One gear keeps four lifting screws in step. It sits in the middle, and a motor pinion and four screw gears run round it. All five have 50 teeth, module 2, 20° pressure angle, and stand 170 mm from its axis.

Take the lower face of its bearing as zero. The mating teeth run from 0 to 18 mm. The bearing's outer race is 125 mm across and 13 mm high; its inner race stands still, and on top of it lies a clamp ring 106 mm across and 3 mm thick that the gear must not touch. The gear's own weight has to hang on the bearing. The pinion brings up to 47 Nm at 150 rpm, greased, stopping and reversing at every lift. 200 a year.

The centre distance settles the teeth: 2 x 170/2 - 50 = 120 at module 2, so the pitch diameter is 240 mm. At 47 Nm the pinion pushes with 47/0.05 = 940 N. On an 18 mm face the tooth root sees about 940/(18 x 2 x 0.45) = 58 MPa, which C45 takes without hardening. The blank is turned and the teeth are hobbed. They are 0.15 mm thin, so that five meshes can't bind.

The bearing goes in from below. Its seat is 124.96 mm, a 0.04 mm press, because a loose race would creep with every reversal. Above the seat the bore narrows to 119 mm. That lip rests on the outer race and carries the gear's weight, and it passes the clamp ring with 6.5 mm to spare.

The part in FreeCAD (millimetres):

```python
"""Central gear."""

import math
import FreeCAD as App
import Part
from FreeCAD import Vector


def polar(r, angle):
    return Vector(r * math.cos(math.radians(angle)), r * math.sin(math.radians(angle)), 0)


LEAD_IN = 0.5
MODULE = 2
BACKLASH = 0.15
CENTRAL_TEETH = 120
GEAR_W = 18
CENTRE_BEARING, CENTRE_PRESS = (100, 125, 13), 0.04  # 61820, ISO 15, clearance C3, in a P7 seat
GEAR_LIP = 119


def stepped(z, steps, hollow=False):
    """The line (r, z) of a turned outside or bore, from z up through steps (diameter, top); edges that stand out are chamfered."""
    way, line = -1 if hollow else 1, []
    for k, (d, top) in enumerate(steps):
        low, high = (not 0 <= n < len(steps) or way * (d - steps[n][0]) > 4 * LEAD_IN for n in (k - 1, k + 1))
        line += [(d / 2 - way * LEAD_IN, z), (d / 2, z + LEAD_IN)] if low else [(d / 2, z)]
        line += [(d / 2, top - LEAD_IN), (d / 2 - way * LEAD_IN, top)] if high else [(d / 2, top)]
        z = top
    return line


def gear_outline(teeth, z):
    """Involute teeth of 20 degrees, ISO 53, the first on +x."""
    pitch = MODULE * teeth / 2
    base, root, tip = pitch * math.cos(math.radians(20)), pitch - 1.25 * MODULE, pitch + MODULE

    def involute(r):
        angle = math.acos(min(base / r, 1))
        return math.tan(angle) - angle

    def flank(r, tooth, hand):
        half = (math.pi * MODULE / 2 - BACKLASH) / (2 * pitch) + involute(pitch) - involute(r)
        return polar(r, 360 * tooth / teeth + hand * math.degrees(half))

    edges = []
    for k in range(teeth):
        edges += [Part.Arc(*(flank(r, k, -1) for r in (root, pitch, tip))).toShape(), Part.LineSegment(flank(tip, k, -1), flank(tip, k, 1)).toShape()]
        edges += [Part.Arc(*(flank(r, k, 1) for r in (tip, pitch, root))).toShape(), Part.LineSegment(flank(root, k, 1), flank(root, k + 1, -1)).toShape()]
    return Part.Face(Part.Wire(edges)).translated(Vector(0, 0, z))


gear = gear_outline(CENTRAL_TEETH, 0).extrude(Vector(0, 0, GEAR_W))
line = [(0, 0), *stepped(0, [(CENTRE_BEARING[1] - CENTRE_PRESS, CENTRE_BEARING[2]), (GEAR_LIP, GEAR_W)], hollow=True), (0, GEAR_W), (0, 0)]
bore = Part.Face(Part.makePolygon([Vector(r, 0, z) for r, z in line])).revolve(Vector(0, 0, 0), Vector(0, 0, 1), 360)
gear = gear.cut(bore)

result = gear
Part.show(result)
```
